This part carries a pole-mounted 12 kV fuse cutout. It is cemented into the middle of a porcelain insulator and bolted to an earthed bracket. Distances are from the insulator's axis.

- Cavity: oblong, 24 mm along the insulator by 36 mm across. Its floor is 12 mm past the axis; the deepest 12 mm widens to 42 mm.
- Cement ends 35 mm out, the porcelain 40 mm out. Leave at least 2 mm of cement all round.
- Bracket: flat, two M12 bolts 35 mm apart. Its arm runs 20° off square to the insulator, toward the lower end.
- Loads: 8 kg centred 60 mm beyond the axis; 200 N pull or 400 N push 214 mm beyond it, 77 mm toward the upper end, within 25° of square to the insulator; 100 N from conductors 210 mm off at each end. Opening blow: 150 N·m, estimated.
- Outdoors; 20,000 a year.

The part must not turn or pull out of its cement, and must come out at 20°. I drop-forge it in C45, drill it and galvanise it.

A flat paddle, 28 mm wide and 8 mm thick, keys it in the oblong cavity with 4 mm of cement at its edges. A 19 mm round shank leads out, with 2.5 mm of cement beside it. It spreads to a 32 × 18 mm tang before the bend, so the knee has the full width. The tang's edges slope 25° as forging draft.

Two 14 mm holes take the M12 bolts, which must be long enough for 18 mm of tang. The inner one, 18 mm from the knee, is the weakest section: 200 N × 83 mm plus 78 N × 129 mm is 26.7 N·m, and on 632 mm³ that is 42 MPa, against about 305 MPa yield at that thickness.

At 25° off square the pull gives 78 MPa and the push 109 MPa; opposed conductors give 82 MPa. The opening blow is the worst, and sets both thicknesses: with the weight it makes 160 N·m at the inner hole, or 253 MPa, and 157 N·m in the shank, or 233 MPa on 673 mm³. A 7 mm tang (127 mm³) would see 1,260 MPa and a 16 mm shank (402 mm³) 390 MPa, both beyond yield. An 18 mm shank would hold, at 274 MPa, but a harder blow would then bend it at the porcelain before it bent the tang.

The model, in CadQuery:

```python
"""Mounting insert."""

import math
import cadquery as cq

INSERT_T = 8
MID_SHANK = [(0, 6), (9.5, 5, 3), (9.5, -55, 4), (2, -62), (0, -62)]  # stronger than the tang, which bends first
MID_PADDLE = [(-14, 8, 4), (14, 8, 4), (14, -20, 4), (-14, -20, 4)]  # keys the mounting insert in its cement
TANG_Y, TANG_ANGLE, TANG_L, TANG_W, TANG_T = -58, 20, 68, 32, 18  # thick enough for the opening blow
TANG_SHOULDER = [(-17, 6), (-4, TANG_W / 2, 6)]  # the flat spreads from the shank, and has its whole width at the knee
TANG_HOLE, TANG_HOLE_END, TANG_HOLE_PITCH = 14, 15, 35  # two M12 bolts of a crossarm bracket


def polar(r, angle):
    return r * math.cos(math.radians(angle)), r * math.sin(math.radians(angle))


def outline(corners):
    """A face from its corners, (x, y) or (x, y, radius)."""
    points = [c[:2] for c in corners]
    sketch = cq.Sketch().polygon(points + points[:1])
    for x, y, *radius in corners:
        if radius:
            sketch.reset().vertices(cq.selectors.NearestToPointSelector((x, y, 0))).fillet(radius[0])
    return sketch.reset()


TANG = cq.Plane((0, TANG_Y, 0), xDir=(*polar(1, TANG_ANGLE - 90), 0), normal=(*polar(1, TANG_ANGLE), 0))
TANG_HOLES = [(TANG_L - TANG_HOLE_END - k * TANG_HOLE_PITCH, 0) for k in (0, 1)]

straight = cq.Plane((0, TANG_Y, 0), xDir=(0, -1, 0), normal=(1, 0, 0))
knee = cq.Plane((0, TANG_Y, 0), xDir=(0, 0, 1), normal=(*polar(1, 90 + TANG_ANGLE / 2), 0))
flats = [
    (straight, [*TANG_SHOULDER, (TANG_T, TANG_W / 2)], 200),
    (TANG, [(-TANG_T, TANG_W / 2), (TANG_L, TANG_W / 2, 10)], -200),
]

body = cq.Workplane("XY").placeSketch(outline(MID_SHANK)).revolve(360, (0, 0, 0), (0, 1, 0))
paddle = cq.Workplane("ZY").placeSketch(outline(MID_PADDLE)).extrude(INSERT_T / 2, both=True, taper=7)
body = body.union(paddle)

for plane, half, side in flats:
    corners = [(x, -z, *rest) for x, z, *rest in half] + half[::-1]
    flat = cq.Workplane(plane).placeSketch(outline(corners)).extrude(TANG_T / 2, both=True, taper=25)
    # each flat ends at the knee
    body = body.union(flat.intersect(cq.Workplane(knee).rect(200, 200).extrude(side)))

holes = cq.Workplane(TANG).pushPoints(TANG_HOLES).circle(TANG_HOLE / 2).extrude(TANG_T, both=True)

result = body.cut(holes)
```
